- Task: a fixing point between a vehicle's thin ABS side panel and the flat wall behind it, near the lower edge.
- Datum: the wall's outer face, on the screw's axis.
- Wall: 2 mm sheet with a 5.5 mm hole. An M5 screw comes through it from inside, and is undone whenever the panel comes off.
- Panel: its inner skin crosses the axis 12.9 mm from the wall and slopes at 16°. Its outside is painted and must show neither screw nor dent.
- Load: the panel weighs about 3 kg and has eight such points; allow 100 N in any direction for someone pulling at it.
- Outdoors, −10 to +40 °C.
- 200 a year, all alike.

No screw may show outside, so the boss is bonded to the panel and screwed from behind. The sloping seat would need an angled set-up on a machine; powder-printed PA12 gives it directly, and 200 a year do not pay for a mould.

A 34 mm pad, 3 mm thick and tilted 16°, spreads the load: 100 N straight out over 908 mm² is 0.11 MPa in the glue. Sideways, the same 100 N has the post's 12.9 mm as its lever and tips the pad with 1.29 N m, which is up to 0.33 MPa at the pad's edge; a structural glue on roughened nylon holds several MPa. Its low edge still clears the wall by about 5 mm, so only the post touches the wall.

The post is 16 mm across and 12.9 mm high on its axis. A 6 mm hole, 10.5 mm deep, takes a melted-in M5 insert of 8 mm, since bare nylon threads would wear with repeated removal. At its thinnest, about 1.5 mm of material closes the hole under the panel.

The model, in CadQuery:

```python
"""Sill boss."""

import math
import cadquery as cq

INSERT = {3: 5, 4: 6, 5: 8}  # lengths of the heat-set inserts
BODY = (-810, 232, 112, 834)  # front, rear, bottom, top
FIELD = (-530, 148, 495, 779)
DISH = 110  # the depth of a side panel
PANEL_WALL = 3.6
BOSS_D, BOSS_PAD = 16, 34  # the bonded bosses inside the side panels
SILL_BOSSES = [(-620, 170), (-340, 170)]
SHELL = 3


def panel_boss(rise, run):
    """A post with a bonding pad under a facet that has risen by rise at the post, and by DISH over its whole run. The facet climbs towards +x.

    The posts are glued while screwed to a spare side frame, which sets their pattern.
    """
    slope = math.atan2(DISH, run) if run else 0
    height = rise - PANEL_WALL / math.cos(slope)
    pad = cq.Plane(
        origin=(0, 0, height),
        xDir=(math.cos(slope), 0, math.sin(slope)),
        normal=(-math.sin(slope), 0, math.cos(slope)),
    )
    post = cq.Workplane("XY").circle(BOSS_D / 2).extrude(height + BOSS_D)
    above = cq.Workplane(pad).workplane(offset=-1).rect(2 * BOSS_PAD, 2 * BOSS_PAD).extrude(2 * BOSS_D)
    disc = cq.Workplane(pad).circle(BOSS_PAD / 2).extrude(-SHELL)
    insert_hole = cq.Workplane("XY").circle((5 + 1) / 2).extrude(INSERT[5] + 2.5)
    return post.cut(above).union(disc).cut(insert_hole)


def make_sill_boss():
    return panel_boss((SILL_BOSSES[0][1] - BODY[2]) * DISH / (FIELD[2] - BODY[2]), FIELD[2] - BODY[2])


result = make_sill_boss()
```
